Below the lowest dish of a serving robot lies its electronics bay. To open it, the arch above is first unscrewed through a hatch and lifted off, and the floor round that hatch must lead half a litre of spilt drink out to the open left and right sides. With heights from the ground and lengths from the robot's middle, two steel plates support the floor's underside at 538 mm and rise through the hatch to carry the dish; the shells of the arch's foot, about 305 mm wide at the middle, end 0.15 mm below the floor's side edges; the dish, the hatch's lid, has its flat underside at 553 mm, about 260 mm across and centred 12 mm ahead; front and rear linings, 237 mm wide, end at 568.8 mm, 177 mm ahead and 150 mm behind. The hatch must pass a screwdriver to screws up to 109 mm from its centre, with heads 7.6 mm across; the dish's load goes mainly into the steel, and 400 are needed a year.

The spill decides the shape. Round the hatch the floor rises 13 mm, from 540 mm to the dish's underside, so liquid leaves over the open sides before it can climb in. At front and rear the floor turns up in wide curves to 568 mm and meets the linings with a 0.8 mm seam, well above any puddle, which a bead of sealant closes.

The hatch is 232 mm across. Its 116 mm radius passes the farthest screw head, at 113 mm. The raised edge is about 252 mm across at its top, inside the dish's flat, so the lid covers it all round.

A shallow tray with one raised ring suits vacuum forming, with a single low-cost tool for 400 a year. The ring tapers by 10° and its edges are rounded, so the sheet draws evenly and releases. ABS 2 mm thick is enough, since the steel below carries the load. In plan the floor swells from 237 mm to 304 mm at the middle, to end flush with the arch's foot. The drink runs over the seam between the two as it leaves, so sealant must close that seam as well.

The model, in FreeCAD:

```python
"""Floor panel."""

import FreeCAD as App
import Part
from FreeCAD import Vector
from math import radians, sin, tan

LINER_FRONT, LINER_REAR, LINER_TOP, LINER_T, LINER_W = -206, 160, 1168, 2, 237
FLOOR_Z, FLOOR_FRONT, FLOOR_REAR, FLOOR_TOP, FLOOR_W, LINER_KNEE = 540, -170, 148, 568, 304, 680
OPENING = [(FLOOR_FRONT, FLOOR_Z, 30), (LINER_FRONT, LINER_KNEE, 250), (LINER_FRONT, LINER_TOP, 165), (LINER_REAR, LINER_TOP, 150),
           (LINER_REAR, LINER_KNEE, 250), (FLOOR_REAR, FLOOR_Z, 28)]
DISH_Z = 556
DISH_T = 3
DISH_Y = -12
UNDER_DISH = DISH_Z - DISH_T
HATCH_D, COAMING_D, COAMING_DRAFT, COAMING_ROUND = 232, 252, 10, 4


def rounded_outline(corners, grow=0.0):
    """A face from corners (point, radius), its rounded corners grown by so much."""
    pieces = []
    for i, (p, radius) in enumerate(corners):
        if not radius:
            pieces.append([p])
            continue
        a = (corners[i - 1][0] - p).normalize()
        b = (corners[(i + 1) % len(corners)][0] - p).normalize()
        half = a.getAngle(b) / 2
        middle = (a + b).normalize()
        centre = p + middle * (radius / sin(half))
        arc = [p + a * (radius / tan(half)), centre - middle * radius, p + b * (radius / tan(half))]
        pieces.append([centre + (q - centre) * (1 + grow / radius) for q in arc])
    edges = []
    for i, piece in enumerate(pieces):
        edges.append(Part.LineSegment(pieces[i - 1][-1], piece[0]).toShape())
        if len(piece) == 3:
            edges.append(Part.Arc(*piece).toShape())
    return Part.Face(Part.Wire(edges))


def opening(grow=0.0):
    """The opening, from its side view grown by so much."""
    outline = rounded_outline([(Vector(-200, y, z), radius) for y, z, radius in OPENING], grow)
    return outline.extrude(Vector(400, 0, 0))


def floor_outline():
    """The floor in plan: it swells to both sides with the arch's foot."""
    x, front, rear = LINER_W / 2, FLOOR_FRONT + 8, FLOOR_REAR - 2
    z = FLOOR_TOP
    edges = []
    for s, start, end, past in ((1, front, rear, 30), (-1, rear, front, -30)):
        edges.append(Part.Arc(Vector(s * x, start, z), Vector(s * FLOOR_W / 2, 0, z), Vector(s * x, end, z)).toShape())
        edges += Part.makePolygon([Vector(s * x, end, z), Vector(s * x, end + past, z),
                                   Vector(-s * x, end + past, z), Vector(-s * x, end, z)]).Edges
    prism = Part.Face(Part.Wire(edges)).extrude(Vector(0, 0, -60))
    corners = [e for e in prism.Edges if e.BoundBox.ZLength > 59 and front - 1 < e.CenterOfMass.y < rear + 1]
    return prism.makeFillet(10, corners)


def floor_room(grow=0.0):
    """The opening less the coaming round the hatch, grown by so much."""
    r, top, low = COAMING_D / 2 - grow * tan(radians(45 - COAMING_DRAFT / 2)), UNDER_DISH - grow, FLOOR_Z - 2 * LINER_T
    section = rounded_outline([
        (Vector(0, DISH_Y, low), 0),
        (Vector(r + (top - low) * tan(radians(COAMING_DRAFT)), DISH_Y, low), 0),
        (Vector(r, DISH_Y, top), COAMING_ROUND - grow),
        (Vector(0, DISH_Y, top), 0),
    ])
    coaming = section.revolve(Vector(0, DISH_Y, 0), Vector(0, 0, 1), 360)
    room = opening(grow).cut(coaming)
    # the coaming's foot
    foot = max([e for e in room.Edges if isinstance(e.Curve, Part.Circle)], key=lambda e: e.Length)
    return room.makeFillet(COAMING_ROUND - LINER_T + grow, [foot])


floor = floor_room(LINER_T).cut(floor_room())
floor = floor.common(floor_outline())
floor = floor.cut(Part.makeCylinder(HATCH_D / 2, LINER_T, Vector(0, DISH_Y, UNDER_DISH - LINER_T)))

result = floor
Part.show(result)
```
